Please design the shelf that carries a robot's fog unit; 200 a year. Datum: the fog tub's centre; x right, y rearward.

The tub (320 x 170 mm, corner radius 25) hangs through the shelf by a 364 x 214 mm flange. With liquid it weighs 5 kg. Its lid needs M4 threads at x ±172, y ±45. Two 20 mm frame rails lie underneath at y ±125, with M5 threads at x ±82. The frame's posts leave 369.6 mm between them.

Behind the tub stand three units on M4 screws, in pairs: booster (-123 ±48, y 153), junction box (3 ±58, y 148) and pump (119 ±36, y 163), whose two hose ends point down at x 119 ±15. A cable bundle with a 36 mm grommet rises at (-112, 205). The rear wall is at y 234, and its corners are cut at 45° from x ±129.5; behind the cables a hinge stiffener lines it to y 230.8. Below, at (0, 185), is a filler that is topped up from a can. Peroxide drips are normal; knocks reach 2 g.

Drips and cut edges decide the material: stainless 304, 2 mm thick, needs no coating that would fail at its many holes. It stays flat, so laser cutting, deburring and pressing in ten clinch nuts of hardened stainless are the whole job.

The shelf is 367.6 mm wide, 1 mm clear of each post. The opening is 324 x 174 mm, 2 mm clear of the tub all round, and leaves a strip of only 22 mm on each side. If those two strips carried the whole tub, each would bear 25 N over the 230 mm between the rails. Beside the lid's screws that gives about 55 MPa, and 110 MPa in a 2 g knock, which 304 stands.

Lid and units screw into clinch nuts, so nobody has to hold a nut underneath. The pump's hose ends drop through 18 mm holes. A notch 132 mm wide and 20 mm deep in the rear edge gives a tipped can room over the filler. A round ear reaches back to hold the cables' grommet, only 1.8 mm short of the wall's stiffener.

The part in FreeCAD (millimetres):

```python
"""Fog shelf. The notch in its rear edge leaves room to tip a can over the filler."""

import math

import FreeCAD as App
import Part
from FreeCAD import Vector

WIDTH = 420
SKIN = 1.2
PLATE = 2
TAB = 4
NECK_SCREW = 82
SIDE_X = WIDTH / 2
POST_Y = 125
HARNESS_AT = (-112, 205)
HARNESS_HOLE = 36
TUBE = 20
FRAME_X = SIDE_X - SKIN - TAB - TUBE / 2
TUB = (320, 170, 90)
LID_SCREWS = [(x, y) for x in (-172, 172) for y in (-45, 45)]
SHELF_REAR_Y, SHELF_NOTCH, BOOSTER_AT, JUNCTION_AT, PUMP_AT = 190, (66, 170), (-123, 153), (3, 148), (119, 163)
BOOSTER_SCREW_X, JUNCTION_SCREW_X, PUMP_SCREW_X, PUMP_PORT_X = 48, 58, 36, 15
CLINCH = {4: (5.4, 7.9, 2), 5: (6.4, 8.7, 2), 6: (8.7, 11, 4)}  # self-clinching nuts: shank, body and height
CLEAR = {3: 3.4, 4: 4.5, 5: 5.5, 6: 6.6, 8: 9}


def about(centre, offsets):
    return [(centre[0] + x, centre[1] + y) for x, y in offsets]


def pair(centre, x):
    return about(centre, [(-x, 0), (x, 0)])


def holes(points, d):
    return [Part.makeCylinder(d / 2, PLATE + 2, Vector(x, y, -1)) for x, y in points]


def upright(shape):
    return [e for e in shape.Edges if e.BoundBox.ZLength > PLATE / 2]


SHELF_SCREWS = [(x, y) for x in (-NECK_SCREW, NECK_SCREW) for y in (-POST_Y, POST_Y)]
UNIT_SCREWS = pair(BOOSTER_AT, BOOSTER_SCREW_X) + pair(JUNCTION_AT, JUNCTION_SCREW_X) + pair(PUMP_AT, PUMP_SCREW_X)
PUMP_PORTS = pair(PUMP_AT, PUMP_PORT_X)

x, y, (side, notch) = FRAME_X - TUBE / 2 - 1, POST_Y + TUBE / 2, SHELF_NOTCH
half = [(x, -y), (x, SHELF_REAR_Y - 20), (x - 20, SHELF_REAR_Y), (side, SHELF_REAR_Y), (side, notch)]
plan = [Vector(u, v, 0) for u, v in half + [(-u, v) for u, v in half[::-1]]]

# an ear that holds the harness
ear_x, ear_y = HARNESS_AT
ear_r = HARNESS_HOLE / 2 + 6
reach = math.sqrt(ear_r**2 - (ear_y - SHELF_REAR_Y) ** 2)
ear_left = Vector(ear_x - reach, SHELF_REAR_Y, 0)
ear_right = Vector(ear_x + reach, SHELF_REAR_Y, 0)
ear = Part.Arc(ear_right, Vector(ear_x, ear_y + ear_r, 0), ear_left).toShape()

# the outline runs from the ear's left end round to its right end
outline = Part.makePolygon([ear_left] + plan[7:] + plan[:7] + [ear_right])
shelf = Part.Face(Part.Wire(outline.Edges + [ear])).extrude(Vector(0, 0, PLATE))
shelf = shelf.makeFillet(4, upright(shelf))

length, width = TUB[0] + 4, TUB[1] + 4
opening = Part.makeBox(length, width, PLATE + 2, Vector(-length / 2, -width / 2, -1))
opening = opening.makeFillet(27, upright(opening))

cutters = [opening]
cutters += holes(SHELF_SCREWS, CLEAR[5])
cutters += holes(LID_SCREWS + UNIT_SCREWS, CLINCH[4][0])
cutters += holes([HARNESS_AT], HARNESS_HOLE)
cutters += holes(PUMP_PORTS, 18)

result = shelf.cut(cutters)
Part.show(result)
```
